Needed 200 times a year, this cover closes the gear room of an indexing table's cast iron housing oil-tight and holds the outer bearings of three shafts, in line with the housing's seats. From the cam shaft's axis, 75 mm above the frame, the layshaft lies 80.9 mm forward and 4 up and the input shaft 140.8 forward and 7 up; both have 42 x 12 ball bearings outside the joint face, and the cam shaft has a 62 mm taper bearing cup 15.25 mm out, with a 1 mm shim behind and 10 kN outward. The opening runs 193 mm forward, 65 mm back and 63 mm up and down, with 30 mm corner radii, and two 24 mm bosses for M8 screws stand at its edges, 56 mm forward, one 58 down and one 72 up; outside come a 20 x 35 x 7 seal on the input shaft, a belt case on four M8 screws on a 136 circle round it, and a pulley 27 mm from the joint; oil stands 70 mm above the frame.

Cast iron expands with the housing, so the bearing seats stay in line when warm, and at 200 a year a sand casting suits it. All three bearing seats are bored from the joint side in one set-up.

The cover is 22 mm thick, which leaves 5 mm to the pulley. Behind the shim 5.75 mm of iron remains; 10 kN shears it at 10,000 / (π × 62 × 5.75) = 9 MPa. Four of the six M8 screws stand round this bearing, and the nearest takes about 3 kN. Their heads are sunk, so the belt case can lie flat. The belt case's own threads are blind, because a through hole would leak oil.

Two dowels 274 mm apart place the cover, one in a round hole by the cam's bearing and the other in a slot pointing at it, so a spread in hole distance can't jam it. Three M16 ports fill, drain and show the oil.

The model, in CadQuery:

```python
"""End cover.

The origin lies on the joint face, level with the frame and 101 mm forward of the cam shaft's axis.
x runs back, y up and z into the housing.
"""

import math
import cadquery as cq


def polar(d, *angles, at=(0, 0)):
    return [(at[0] + d / 2 * math.cos(math.radians(a)), at[1] + d / 2 * math.sin(math.radians(a))) for a in angles]


def pitch_d(gear):
    module, teeth = gear
    return module * teeth


def lead_in(length):
    return length * math.tan(math.radians(30)), length


CORNERS = (45, 135, 225, 315)
DRAFT = 1
EDGE_BREAK, HOLE_BREAK = 0.5, 0.25  # chamfers on cut edges that a hand meets
PITCH = {4: 0.7, 5: 0.8, 6: 1, 8: 1.25, 10: 1.5}
# module and teeth; hobbed to size and nitrided, in place of ground teeth
INPUT_PINION, LAY_GEAR, LAY_PINION, CAM_GEAR = (1.5, 24), (1.5, 56), (2, 24), (2, 57)
CAM_Y = 101
CAM_Z = 75
INPUT_Z = 82
FIRST_CENTRES = (pitch_d(INPUT_PINION) + pitch_d(LAY_GEAR)) / 2
SECOND_CENTRES = (pitch_d(LAY_PINION) + pitch_d(CAM_GEAR)) / 2
TRAIN_SLOPE = math.degrees(math.asin((CAM_Z - INPUT_Z) / (FIRST_CENTRES + SECOND_CENTRES)))
CAM_AXIS = (CAM_Y, CAM_Z)
[LAY_AXIS] = polar(2 * SECOND_CENTRES, 180 + TRAIN_SLOPE, at=CAM_AXIS)
[INPUT_AXIS] = polar(2 * FIRST_CENTRES, 180 + TRAIN_SLOPE, at=LAY_AXIS)
GEAR_FACE = -202
DOWEL = 8
PORT = 16
BALL = (20, 42, 12)
TAPER = (30, 62, 17.25)
SHAFT_SEAL = (20, 35, 7)
CUP_SHIM = (50, 62, 1)
BALL_FLOAT, CAGE_ROOM = 0.3, 2  # end play of the gear shafts; room for the taper bearings' cages
SEAT_LEAD = 1
SEAL_DEPTH = 7.5
SEAL_STOP = 30
BALL_SHOULDER = 36
DOWEL_DEPTH = 14
M8_CLEAR = 9
M8_SINK = 14.5
M8_SINK_DEPTH = 8.5
GEAR_END = -200
CUP_DEPTH = GEAR_FACE - GEAR_END + TAPER[2]
CUP_SEAT = CUP_DEPTH + CUP_SHIM[2]
LEAD_IN = 2
COVER_T, COVER_SIZE, COVER_AT, COVER_CORNER, CASE_TAP_DEPTH = 22, (291, 156), (35.5, 82), 4, 14
COVER_SCREWS = [(y, z) for y in (-97, 45, 167) for z in (17, 147)]  # four of them stand round the cam's bearing
COVER_DOWELS, JACK_HOLES = [(-101, 36), (148, 151)], [(-101, 100), (173, 100)]
SLOT_DOWEL, ROUND_DOWEL = COVER_DOWELS
DOWEL_SLOT, DOWEL_TRAVEL = DOWEL + 0.04, 1
DOWEL_SLOPE = math.degrees(math.atan2(ROUND_DOWEL[1] - SLOT_DOWEL[1], ROUND_DOWEL[0] - SLOT_DOWEL[0]))
OIL_LEVEL = 70
OIL_PORTS = [(80, 22), (80, 130), (152, OIL_LEVEL)]  # drain, filler, sight glass
CASE_SCREWS = polar(136, *CORNERS, at=INPUT_AXIS)


def revolved(*points):
    return cq.Workplane("XZ").polyline(points).close().revolve(360, (0, 0, 0), (0, 1, 0))


def blind_hole(d, depth):
    """A tapped hole, with the drill's run-out and point under it."""
    r, end = (d - PITCH[d]) / 2, depth + 3 * PITCH[d]
    return revolved((0, 0), (d / 2, 0), (d / 2, -depth), (r, -depth), (r, -end), (0, -end - 0.6 * r))


def seat(d, depth, lead=SEAT_LEAD):
    """A bore that takes a bearing or a seal, with its lead-in."""
    flare, lead = lead_in(lead)
    return revolved((0, 0), (d / 2 + flare, 0), (d / 2, -lead), (d / 2, -depth), (0, -depth))


def from_outside(tool, at):
    return tool.rotate((0, 0, 0), (1, 0, 0), 180).translate((*at, -COVER_T))


outer = cq.Workplane(cq.Plane(origin=(0, 0, -COVER_T), xDir=(0, 1, 0), normal=(0, 0, -1)))
outline = cq.Sketch().push([COVER_AT]).rect(*COVER_SIZE).reset().vertices().fillet(COVER_CORNER)
cover = (
    cq.Workplane("XY")
    .placeSketch(outline)
    .extrude(-COVER_T, taper=DRAFT)
    .faces("|Z")
    .edges()
    .chamfer(EDGE_BREAK)
)

# bearings and shaft seal
for axis in (INPUT_AXIS, LAY_AXIS):
    cover = cover.cut(seat(BALL[1], BALL[2] + BALL_FLOAT).translate((*axis, 0)))
cover = cover.pushPoints([INPUT_AXIS]).hole(SEAL_STOP)
cover = cover.cut(from_outside(seat(SHAFT_SEAL[1], SEAL_DEPTH), INPUT_AXIS))
cover = cover.pushPoints([LAY_AXIS]).hole(BALL_SHOULDER, BALL[2] + 1)
cover = cover.cut(seat(TAPER[1], CUP_SEAT, LEAD_IN).translate((*CAM_AXIS, 0)))
cover = cover.pushPoints([CAM_AXIS]).hole(CUP_SHIM[0], CUP_DEPTH + CAGE_ROOM)

# dowels, jacking screws, oil ports and screws
for places, d in ((COVER_DOWELS, DOWEL), (JACK_HOLES, 6), (OIL_PORTS, PORT)):
    cover = cover.pushPoints(places).hole(d)
cover = (
    cover.copyWorkplane(outer)
    .pushPoints([(z, y) for y, z in COVER_SCREWS])
    .cboreHole(M8_CLEAR, M8_SINK, M8_SINK_DEPTH)
)
for at in CASE_SCREWS:
    cover = cover.cut(from_outside(blind_hole(8, CASE_TAP_DEPTH), at))
cover = (
    cover.copyWorkplane(cq.Workplane("XY"))
    .pushPoints([SLOT_DOWEL])
    .slot2D(DOWEL_TRAVEL + DOWEL_SLOT, DOWEL_SLOT, DOWEL_SLOPE)
    .cutBlind(-DOWEL_DEPTH)
)

result = (
    cover.faces("<Z")
    .edges("%CIRCLE")
    .filter(lambda edge: edge.IsClosed() and 2 * edge.radius() < PORT + 0.1)
    .chamfer(HOLE_BREAK)
)
```
